The front caster of a robotic mower turns on an upright 8 mm stainless stem, which must also drop 4 mm by its own weight when the nose is lifted, because that drop stops the blades. The stem runs in a moulded tube 18 mm long, with a seat of 10 mm bore and 6.8 mm depth at each end, and each seat gets one of these bushes. Measured from the tube's ends, a 16 mm washer on the stem bears 1 mm below the lower one, and a cross pin sits with its underside 5 mm above the upper one. The wheel trails the stem by 24 mm and carries up to 40 N. Expect water, grit and no grease. That makes 60,000 bushes a year.

Free fall matters more here than a close fit. Acetal runs dry on stainless steel and hardly swells in water, and a small flanged bush is a simple moulding. The outside is 10.09 mm for a light press into the 10 mm seat, with a lead at its end. The bore is 8.3 mm at the flange and opens slightly inward, so even if the press closes it by the full 0.09, about 0.2 mm of play is left.

The flange is 1 mm thick. It meets the washer below, and above it leaves the pin exactly 4 mm to fall. At 15 mm across it covers nearly all of the washer.

The tight ends of the two bores lie 19.4 mm apart. With the weight 24 mm off the axis and a friction of 0.2, 2 x 0.2 x 24 / 19.4 gives 0.49. That is below 1, so the stem slides and doesn't jam. The 40 N load puts 40 x 24 / 19.4 = 49 N on each bush.

CAD program (FreeCAD, mm):

```python
"""Caster bush. Pressed into the front cover's tube as far as its flange, whose underside is at z = 0."""

import math
import FreeCAD as App
import Part
from FreeCAD import Vector


def peg(x, y, d, z0, z1, draft=1.0):
    """A round of diameter d at z0 that runs to z1, narrowing by the draft."""
    height = abs(z1 - z0)
    return Part.makeCone(d / 2, d / 2 - height * math.tan(math.radians(draft)), height, Vector(x, y, z0), Vector(0, 0, z1 - z0))


def level_edges(shape, height):
    """The round edges that lie level at this height."""
    return [e for e in shape.Edges if isinstance(e.Curve, Part.Circle) and abs(e.CenterOfMass.z - height) < 1e-3]


STEM_D = 8
BUSH_SEAT, BUSH_PRESS, BUSH_PLAY, BUSH_LENGTH, BUSH_FLANGE, BUSH_LEAD = 10, 0.09, 0.3, 6.5, (15, 1), 0.3  # the stem must fall by its own weight; the flange's diameter and thickness

bore, outer, (flange, thick) = (STEM_D + BUSH_PLAY) / 2, (BUSH_SEAT + BUSH_PRESS) / 2, BUSH_FLANGE

bush = peg(0, 0, flange, 0, thick)
lead = Part.makeCone(outer - BUSH_LEAD, outer, 2 * BUSH_LEAD, Vector(0, 0, -BUSH_LENGTH))
barrel = Part.makeCylinder(outer, BUSH_LENGTH - 2 * BUSH_LEAD, Vector(0, 0, 2 * BUSH_LEAD - BUSH_LENGTH))
bush = bush.multiFuse([barrel, lead]).removeSplitter()
bush = bush.cut(peg(0, 0, 2 * bore, thick, -BUSH_LENGTH, -0.5))
mouth = min(level_edges(bush, thick), key=lambda e: e.Curve.Radius)
bush = bush.makeChamfer(BUSH_LEAD, [mouth])

result = bush
Part.show(result)
```
